A joint drive in a robot arm needs its turning output housing. The part takes torque from a central shaft and hands it to the next arm link. It also passes the link's bending into the main bearing. Peak values are 87 Nm of each.

Measure z along the axis, outward from the drive. The bearing's outer ring is 71 mm across and lies at z = 5 to 10; a threaded ring, M72 × 0.75, clamps it from below and ends at z = 5. The shaft has a 32 mm face at z = 15.5 and a 16 mm pilot that rises 3 mm above it, with eight M5 screws on a 24 mm circle. A fixed nut of 65 mm fills the inside up to z = 14.5. The link grips with a land 6 mm wide, 75.4 mm in bore, centred at z = 6 and sloping at 30° toward the drive. A key 5 mm wide sets its angle. The fixed housing ends at z = −2. Make 80 a year.

Bending should go from link to bearing by the shortest way, so I put the link's groove directly around the bearing seat. The groove's root is 75 mm and the seat 71 mm, which leaves 2 mm of wall, and 1.35 mm at the relief between seat and thread. That thin ring calls for 7075-T6. The part is turned from bar, which keeps seat, thread, pilot and groove concentric.

The groove's flank at z = 9 is square and locates the link; the one toward the drive slopes at 30° and takes the wedging force. A notch across both ribs holds the key.

A 3 mm floor carries the torque from the shaft. At the edge of the shaft's 32 mm face, 87 Nm gives 87,000 / (2π × 16² × 3) = 18 MPa of shear. The floor starts at z = 15.5 and clears the fixed nut by 1 mm. Eight 5.5 mm holes pass the screws.

The model, in build123d:

```python
"""Output housing large."""

import math
from types import SimpleNamespace as Sizes
from build123d import *

LARGE = Sizes(name="large", housing="large", size=20, ratio=120, rated=40, peak=87, speed=150, seat=75, waist=75, out_seat=75, gauge_z=-27.2, rib=2, groove_z=-32,
              main=(60, 71, 5), main_z=5, nose_z=14.5, pitch=0.75, seal=(35, 42, 4), cup=51, boss=32, shrink=0.06, pilot=16, hub_circle=24, hub_screws=8, hub_screw=(5, 18), backing=6,
              ring=70, ring_z=(-18.5, -11), ring_circle=62, ring_screws=12, ring_screw=(3, 16), flange=3, front=(15, 24, 5), journal=18,
              register=(53, 56), front_boss=33, plate_screw=6,
              stator=(34, 50, 20), stack=14, stator_z=-22.5, rim=61, rim_bore=50.5, cover_z=-46, stud=3, web=1.2, web_z=-18.5, slit=29, key=(5, 3))
LAND = 6
RIB_W = 2.5
KEY_LENGTH = 10
KEY_LIFT = 0.1
OUT_GROOVE_Z = 6
WEDGE_ANGLE = 30
WEDGE_INSET = 0.8
TIGHT = 0.01
REAR = (0, 1, 0)
Z = (0, 0, 1)
METRIC = {2: (0.4, 2.4, 3.8), 2.5: (0.45, 2.9, 4.5), 3: (0.5, 3.4, 5.5), 4: (0.7, 4.5, 7), 5: (0.8, 5.5, 8.5), 6: (1, 6.6, 10), 8: (1.25, 9, 13), 10: (1.5, 11, 16)}
CUT = Mode.SUBTRACT


def profile(*corners):
    """The half section of a turned piece from (diameter, z); a third number chamfers that corner."""
    points = []
    for k, (d, z, *edge) in enumerate(corners):
        here = Vector(d / 2, z)
        beside = [Vector(c[0] / 2, c[1]) for c in (corners[k - 1], corners[(k + 1) % len(corners)])]
        points += [here + (p - here).normalized() * edge[0] for p in beside] if edge else [here]
    return Face(Wire.make_polygon([(p.X, 0, p.Y) for p in points]))


def block(x, y, z):
    """A box between two values on each axis."""
    return Solid.make_box(*(abs(b - a) for a, b in (x, y, z)), Plane((min(x), min(y), min(z))))


def barrel(d, start, end):
    way = Vector(end) - Vector(start)
    return Solid.make_cylinder(d / 2, way.length, Plane(start, z_dir=way))


def circle_of(d, count, start=0):
    return [(d / 2 * math.cos(a), d / 2 * math.sin(a)) for a in (math.radians(start + 360 * k / count) for k in range(count))]


def face_at(z, way=1):
    """A level face that looks up or down."""
    return Plane((0, 0, z), x_dir=(1, 0, 0), z_dir=(0, 0, way))


def drill(face, spots, d, depth):
    add([barrel(d, face.from_local_coords((*p, 0)), face.from_local_coords((*p, -depth))) for p in spots], mode=CUT)


def clear(face, spots, m, depth):
    drill(face, spots, METRIC[m][1], depth)


def wedge_drop(outer, inner):
    return (outer - inner) / 2 * math.tan(math.radians(WEDGE_ANGLE))


def groove(seat_d, rib, z, way):
    """Corners of a ring groove between two ribs, toward +z; the flank on the side of way slopes."""
    half, end, top = LAND / 2, LAND / 2 + RIB_W, seat_d + 2 * rib
    slope = [(d, z + way * (half - wedge_drop(top - WEDGE_INSET, d))) for d in (seat_d, top)]
    flanks = [(top, z - way * half, 0.3), (seat_d, z - way * half), *slope]
    return [(top, z - end, 0.3), *flanks[::way], (top, z + end)]


def key_seat(d, output):
    """Where the key lies across both ribs of a groove; it looks outward, and x runs along the axis."""
    seat_d, z = (d.out_seat, OUT_GROOVE_Z) if output else (d.seat, d.groove_z)
    return Plane((0, seat_d / 2 + KEY_LIFT, z), Z, REAR)


def notch_ribs(d, output):
    add(key_seat(d, output) * block((-KEY_LENGTH, KEY_LENGTH), (-d.key[0] / 2, d.key[0] / 2), (0, d.rib)), mode=CUT)


def floor_z(d):
    return d.nose_z + 1


def hub_spots(d):
    return circle_of(d.hub_circle, d.hub_screws)


def output_room(d):
    outer, z = d.main[1], d.main_z
    return [(d.pilot, floor_z(d) + 3), (d.pilot, floor_z(d), 0.3), (outer - 3.5, floor_z(d)), (outer - 3.5, z + d.main[2]), (outer + TIGHT, z + d.main[2]),
            (outer + TIGHT, z + 0.3), (outer + 1.3, z + 0.3), (outer + 1.3, z - 1), (outer + 1, z - 1), (outer + 1, 0.5)]


def output_housing_section(d):
    return profile(*groove(d.out_seat, d.rib, OUT_GROOVE_Z, -1), (d.out_seat, OUT_GROOVE_Z + 5.5), (d.out_seat - 2, floor_z(d) + 0.5),
                   (d.out_seat - 8, floor_z(d) + 3), *output_room(d))


d = LARGE

with BuildPart() as p:
    revolve(output_housing_section(d), Axis.Z)
    clear(face_at(floor_z(d) + 3), hub_spots(d), d.hub_screw[0], 3)
    notch_ribs(d, True)

result = p.part
```
